When the tipping hopper of a small excavation rover is down, its front end rests on two supports, one on each side. Design that support. Heights count from the top of the cross member that it stands on.

- Cross member: 20 mm wide fore and aft. Two M5 screws come up through it, 20 mm apart across the rover, and stand out 10 mm.
- Hopper floor: its underside is 134 mm up and slopes 12.4°.
- Between them goes a bought rubber buffer, 20 mm in diameter and 12 mm high, with an M5 × 10 stud. It sits 10 mm outboard of the midpoint between the screws.
- On one side a limit switch is held by an M5 screw on the rear face, 10 mm inboard of that midpoint and about 108 mm up. Its height must be adjustable.
- Load: 125 N at rest, taken as 400 N over bumps.
- Two a year, for one rover.

The support is a short column that must also hold a switch at an adjustable height. Slotted 6063-T6 profile does both with a saw cut and four threads.

The 20 × 40 mm section stands with its 40 mm side across the rover. Its two bores then lie 20 mm apart, over the two screws from below, and the pair keeps it from turning. The 20 mm side matches the cross member.

The length is the floor height less the buffer: 134 − 12 = 122 mm. The buffer's rounded rubber top takes up the 12.4° slope.

Both bores are tapped M5, 15 mm deep, at both ends. The screws' 10 mm and the buffer's 10 mm stud fit with room to spare. With all four threads alike, one piece serves left and right, and the buffer simply goes into the outboard bore. The slot in the rear face lets the switch slide up and down.

The part in build123d (millimetres):

```python
"""Rest post, drawn lying down: x counts up from the top of the cross member, y runs across the rover."""

import functools
from build123d import *

CELL, SLOT, LIP, SLOT_ROOM, SLOT_DEPTH, CORE = 20, 6.2, 1.8, 11, 6.1, 4.2  # 20 series slotted profile, slot 6
END_THREAD = 15
CLEAR = {3: 3.4, 4: 4.5, 5: 5.5, 8: 9}  # ISO 273 medium
REST_POST_L = 122


def punch(spots, d):
    """Round holes in the sketch at hand."""
    with Locations(*spots):
        Circle(d / 2, mode=Mode.SUBTRACT)


def drill(spots, d, along, length):
    """Holes in the part at hand, each with its middle at a spot."""
    with Locations(*[Plane(spot, z_dir=along) for spot in spots]):
        Cylinder(d / 2, length, mode=Mode.SUBTRACT)


def grid(count):
    return [(k - (count - 1) / 2) * CELL for k in range(count)]


@functools.cache
def profile_section(wide, high):
    """20 series slotted profile of wide x high cells."""
    groove = [(SLOT / 2 + 0.6, 0), (SLOT / 2, 0.6), (SLOT / 2, LIP), (SLOT_ROOM / 2, LIP), (SLOT_ROOM / 2, 3.5), (2.9, SLOT_DEPTH)]
    hollow = [(2.7, -8.2), (2.7, -6.3), (6.1, -2.9), (6.1, 2.9), (2.7, 6.3), (2.7, 8.2)]
    with BuildSketch() as section:
        RectangleRounded(wide * CELL, high * CELL, 1.2)
        mouths = [Location((u, s * high * CELL / 2), 90 + 90 * s) for u in grid(wide) for s in (-1, 1)]
        mouths += [Location((s * wide * CELL / 2, v), 90 * s) for v in grid(high) for s in (-1, 1)]
        with Locations(*mouths):
            Polygon(*groove, *[(-u, v) for u, v in groove[::-1]], align=None, mode=Mode.SUBTRACT)
        punch([(u, v) for u in grid(wide) for v in grid(high)], CORE)
        between = [Location((u, v), 0) for u in grid(wide - 1) for v in grid(high)] + [Location((u, v), 90) for u in grid(wide) for v in grid(high - 1)]
        if between:
            with Locations(*between):
                Polygon(*hollow, *[(-u, v) for u, v in hollow[::-1]], align=None, mode=Mode.SUBTRACT)
        if wide == high == 2:
            Rectangle(12.2, 12.2, mode=Mode.SUBTRACT)
    return section.sketch


def length_of_profile(cells, ends, along_y=(), along_z=(), tapped_ends=()):
    """Profile along x. along_y: (x, z) and along_z: (x, y) of M5 clearance holes; tapped_ends: (x, y, z) of the bores' mouths."""
    with BuildPart() as bar:
        extrude(Plane.YZ.offset(ends[0]) * profile_section(*cells), amount=ends[1] - ends[0], dir=(1, 0, 0))
        if along_y:
            drill([(x, 0, z) for x, z in along_y], CLEAR[5], (0, 1, 0), cells[0] * CELL)
        if along_z:
            drill([(x, y, 0) for x, y in along_z], CLEAR[5], (0, 0, 1), cells[1] * CELL)
        if tapped_ends:
            drill(tapped_ends, 5, (1, 0, 0), 2 * END_THREAD)
    return bar.part


REST_POST = dict(cells=(2, 1), ends=(0, REST_POST_L), tapped_ends=[(x, y, 0) for x in (0, REST_POST_L) for y in grid(2)])

result = length_of_profile(**REST_POST)
```
